This pulley drives the rotary nut of a ball screw, which raises and lowers a robot's tool shaft. The belt is an AT5, 16 mm wide, and the ratio asks for 40 teeth; the motor's pulley has flanges that guide the belt.

Measure downward from the nut's end face. The nut offers a centring recess 30 mm across and 2.5 mm deep, and six M6 threads, 12 mm deep, on a 38 mm circle. A 25 mm shaft slides and turns through the middle. Beneath, the screw heads of another turning pulley begin at 24 mm. Peak torque is 4.6 N m, in both directions, at up to about 3,000 rpm. Positioning must be free of play. Quantity: 400 a year.

Forty AT5 teeth make a 62.4 mm outside diameter. Toothed aluminium bar is sold in this profile, so the shop only turns and drills it. The gaps are of the zero-play form, 3.6 mm narrowing to 2.5 mm, since slack here would show at the tool.

The rim is 18 mm wide for the 16 mm belt and has no flanges, as the motor's pulley guides it. A 29.98 mm spigot, 2 mm long, centres it in the nut.

Six 6.6 mm holes take M6 screws. Their heads are 6 mm high and would touch the screw heads beneath, so they lie in a recess 50 mm across and 6 mm deep. The pulley then ends 18 mm below the nut, 6 mm clear. The web left is 12 mm thick, and 5 mm of metal remains between recess and tooth gaps. Peak belt pull is only 4.6/0.0318 = 145 N. The 26 mm bore clears the shaft by 0.5 mm.

The model, in FreeCAD:

```python
"""Lift pulley. z runs upward from its lower end; the nut's end face lies at z = 18."""

import math
import FreeCAD as App
import Part
from FreeCAD import Vector

CLEAR = {3: 3.4, 4: 4.5, 5: 5.5, 6: 6.6, 8: 9, 12: 13.5}
LEAD_IN = 0.5
SLIP = 0.02
SPIGOT = 2
SCREW_NUT_PULLEY_PCD = 38
PULLEY_SCREW = 6
LIFT_BELT_LARGE = 40
LIFT_BELT_WIDTH = 16
BELT_PITCH = 5
BELT_LAND = 0.61
TOOTH_ROOT, TOOTH_TIP, TOOTH_DEPTH = 3.6, 2.5, 1.2  # all pulleys have the zero-play gap, which the belt's tooth fills to the floor
BELT_TOOTH = [(TOOTH_TIP / 2, TOOTH_DEPTH), (TOOTH_ROOT / 2, 0), (TOOTH_ROOT / 2, -1)]  # half a tooth: along the belt, below the land; the last point clears the rim
PULLEY_W = LIFT_BELT_WIDTH + 2
PULLEY_BORE = 26
PULLEY_SPIGOT = 30
AXIS = Vector(0, 0, 1)


def circle_of(pcd, count):
    turns = [math.radians(360 * k / count) for k in range(count)]
    return [(pcd / 2 * math.cos(t), pcd / 2 * math.sin(t)) for t in turns]


def face_of(points):
    return Part.Face(Part.makePolygon(points + points[:1]))


def rim(d, z0, z1, edge=LEAD_IN):
    """Outline of a diameter with both edges chamfered."""
    return [(d / 2 - edge, z0), (d / 2, z0 + edge), (d / 2, z1 - edge), (d / 2 - edge, z1)]


def turned(outside, inside):
    section = face_of([Vector(x, 0, z) for x, z in outside + inside[::-1]])
    return section.revolve(Vector(0, 0, 0), AXIS, 360)


def pitch_r(teeth):
    return teeth * BELT_PITCH / (2 * math.pi)


def tip_r(teeth):
    return pitch_r(teeth) - BELT_LAND


def grooves(teeth, z, width):
    r = tip_r(teeth)
    points = [Vector(r - depth, u, z) for u, depth in BELT_TOOTH[::-1]]
    points += [Vector(r - depth, -u, z) for u, depth in BELT_TOOTH]
    gap = face_of(points).extrude(Vector(0, 0, width))
    return [gap.rotated(Vector(0, 0, 0), AXIS, 360 * k / teeth) for k in range(teeth)]


LIFT_DISH, LIFT_WEB_Z = 50, 6  # the screws' heads lie in this recess, clear of those on the pulley beneath
LIFT_PULLEY = ([*rim(2 * tip_r(LIFT_BELT_LARGE), 0, PULLEY_W), ((PULLEY_SPIGOT - SLIP) / 2, PULLEY_W), *rim(PULLEY_SPIGOT - SLIP, 0, PULLEY_W + SPIGOT)[2:]],
               [(LIFT_DISH / 2, 0), (LIFT_DISH / 2, LIFT_WEB_Z), (PULLEY_BORE / 2, LIFT_WEB_Z), (PULLEY_BORE / 2, PULLEY_W + SPIGOT)])

pulley = turned(*LIFT_PULLEY)
pulley = pulley.cut(grooves(LIFT_BELT_LARGE, 0, PULLEY_W))
pulley = pulley.cut([Part.makeCylinder(CLEAR[PULLEY_SCREW] / 2, PULLEY_W, Vector(x, y, 0))
                     for x, y in circle_of(SCREW_NUT_PULLEY_PCD, 6)])

result = pulley
Part.show(result)
```
